- A drone's camera gimbal hangs from this part, which itself floats on four rubber dampers.
- Datum: pan axis, at the back face of the pan motor that hangs below; x left, y aft.
- Motor: 14.4 mm across, two M1.6 × 3 screws at x ±4. A harness, whose flat plug must pass too, comes up through its 2.4 mm bore.
- Dampers: buttons with a 3.2 mm neck that grips 1.2 mm of plate, at (±10.5, +11.5) and (±19, −7).
- The pan arm below has an upright pin, 2.2 mm at its tip and 2.25 mm where it enters the plate, at radius 8.8, straight aft at mid-travel. It must stop at 30° to each side.
- In the way: pillars 5.3 across at (±18, +3.5), and posts 4 wide at (±13.5, −6) whose aft faces are at y −3.8. The posts carry an upright circuit board, x ±16, whose aft face is at y −8.
- Load: 22 g hanging, 5 N·mm on the stops, vibration from 200 Hz.
- 500,000 a year.

The plate has to be light but much stiffer than its dampers, or it would ring with the rotors. I mould it flat in glass-filled polyamide, 1 mm thick, which is also what the motor's short screws want under their heads.

The way to the front dampers leads between pillar and post, a gap of 4.7 mm. The arms there are 2.6 mm wide and keep about 1 mm on each side for the gimbal's sway. So narrow a strip would be limp, so a rib 0.9 mm wide and 2 mm high runs from one front damper round the motor to the other.

Bosses 5 mm across thicken the plate to 1.2 mm at each damper. The front ones pass the circuit board's corners by 0.7 mm, the least room for sway. A curved slot, 3 mm wide, takes the pan pin, and its ends are the stops: 5 N·mm at 8.8 mm is under 0.6 N. A close slot of 2.26 mm would leave the pin under 0.01 mm on each side, while the motor can shift 0.1 mm in its 1.8 mm screw holes: the pin would drag or jam. At 3 mm it has 0.37 mm on each side, and the slot's end centres lie at 27.6°, so that the pin stops at 30°. A slot 3.4 × 9.6 mm over the motor's bore lets the plug through.

CAD program (FreeCAD, mm):

```python
"""Gimbal base. x: left, y: aft, z: up; the brief's datum lies at (0, PAN_Y, PAN_TOP)."""

import math
import FreeCAD as App
import Part
from FreeCAD import Vector

WALL = 0.9
CLEAR = 1.9
SEAT = 1.0
BAY_TOP = 56.5
PAN_Y = -58.5
GIMBAL_D = 14.4
GIMBAL_PCD = 8
GIMBAL_BORE = 2.4
DAMPERS, DAMPER_GAP, DAMPER_NECK, DAMPER_GRIP = ((10.5, -47), (19, -65.5)), 2.8, 3.2, 1.2  # the front pair lies just ahead of the gimbal's weight
PAN_RANGE, PAN_STOP = 30, (8.8, 2.2)  # the stop's pin: radius from the axis, diameter
PAN_TOP = BAY_TOP + DAMPER_GRIP + DAMPER_GAP


def both(*points):
    """Each point and its mirror image on the right side."""
    return [(side * p[0], *p[1:]) for p in points for side in (1, -1)]


def symmetric(half):
    return [*half, *[(-x, y) for x, y in reversed(half) if x]]


def oblong(width, height, radius, depth, at):
    """A block with round upright edges, centred on at, with its underside at at.z."""
    block = Part.makeBox(width, height, depth, at - Vector(width / 2, height / 2, 0))
    upright = [e for e in block.Edges if e.BoundBox.ZLength > depth / 2]
    return block.makeFillet(radius, upright)


def post(x, y, z0, z1, d):
    """A round post that is d across."""
    return Part.makeCylinder(d / 2, z1 - z0, Vector(x, y, z0))


def pan_stop_way(z, play, reach=PAN_RANGE):
    """The arc that the pan stop's pin sweeps."""
    radius, d = PAN_STOP
    half = (d + play) / 2
    centre = Vector(0, PAN_Y, z)

    def polar(r, degrees):
        return Vector(r * math.cos(math.radians(degrees)), r * math.sin(math.radians(degrees)), 0)

    start, end = 90 - reach, 90 + reach
    outer = [centre + polar(radius + half, a) for a in (start, 90, end)]
    inner = [centre + polar(radius - half, a) for a in (end, 90, start)]
    end_tip = centre + polar(radius, end) + polar(half, end + 90)
    start_tip = centre + polar(radius, start) + polar(half, start - 90)
    arcs = [
        Part.Arc(*outer),
        Part.Arc(outer[2], end_tip, inner[0]),
        Part.Arc(*inner),
        Part.Arc(inner[2], start_tip, outer[0]),
    ]
    return Part.Face(Part.Wire([arc.toShape() for arc in arcs])).extrude(Vector(0, 0, 3))


def stator_holes():
    return [post(x, PAN_Y, PAN_TOP - 0.5, PAN_TOP + SEAT + 1, CLEAR - 0.1) for x, in both((GIMBAL_PCD / 2,))]


def make_gimbal_base():
    """A plate on four dampers, under which the pan motor hangs."""
    (x0, y0), (x1, y1) = DAMPERS
    fore, aft = PAN_Y - 2.7, PAN_Y - 0.1
    points = symmetric([(x0, y0 + 1.5), (x0 + 1.5, y0), (9, aft + 2), (11, aft), (x1 - 1, aft), (x1 + 1.6, fore - 1), (x1 + 1.6, y1), (x1 - 2.2, y1), (x1 - 2.8, fore)])
    outline = Part.makePolygon([Vector(x, y, PAN_TOP) for x, y in [*points, points[0]]])
    plate = Part.Face(outline).extrude(Vector(0, 0, SEAT))
    disc = Part.makeCylinder(GIMBAL_D / 2, SEAT, Vector(0, PAN_Y, PAN_TOP))
    base = plate.fuse(disc).removeSplitter()

    posts = [post(x, y, PAN_TOP, PAN_TOP + DAMPER_GRIP, DAMPER_NECK + 2 * WALL) for x, y in both(*DAMPERS)]
    base = base.multiFuse(posts).removeSplitter()

    rib = [(0, PAN_Y - 6), (5.5, PAN_Y - 4), (7, fore + 0.6), (x1 - 1.6, fore + 0.6), (x1 - 0.6, y1 + 2.9)]
    path = Part.makePolygon([Vector(x, y, PAN_TOP + SEAT) for x, y in symmetric(rib[::-1])])
    rib_outline = path.makeOffset2D(WALL / 2).Wires[0]
    base = base.fuse(Part.Face(rib_outline).extrude(Vector(0, 0, 2))).removeSplitter()

    cuts = [*stator_holes(), pan_stop_way(PAN_TOP - 1, 0.8, 27.6)]  # the pin, 2.25 across here, meets the slot's ends at PAN_RANGE
    cuts.append(oblong(GIMBAL_BORE + 1, 9.6, 1.2, SEAT, Vector(0, PAN_Y, PAN_TOP)))  # the harness's plug passes here
    cuts += [post(x, y, PAN_TOP - 1, PAN_TOP + 2, DAMPER_NECK) for x, y in both(*DAMPERS)]
    for tool in cuts:
        base = base.cut(tool)
    return base.removeSplitter()


result = make_gimbal_base()
Part.show(result)
```
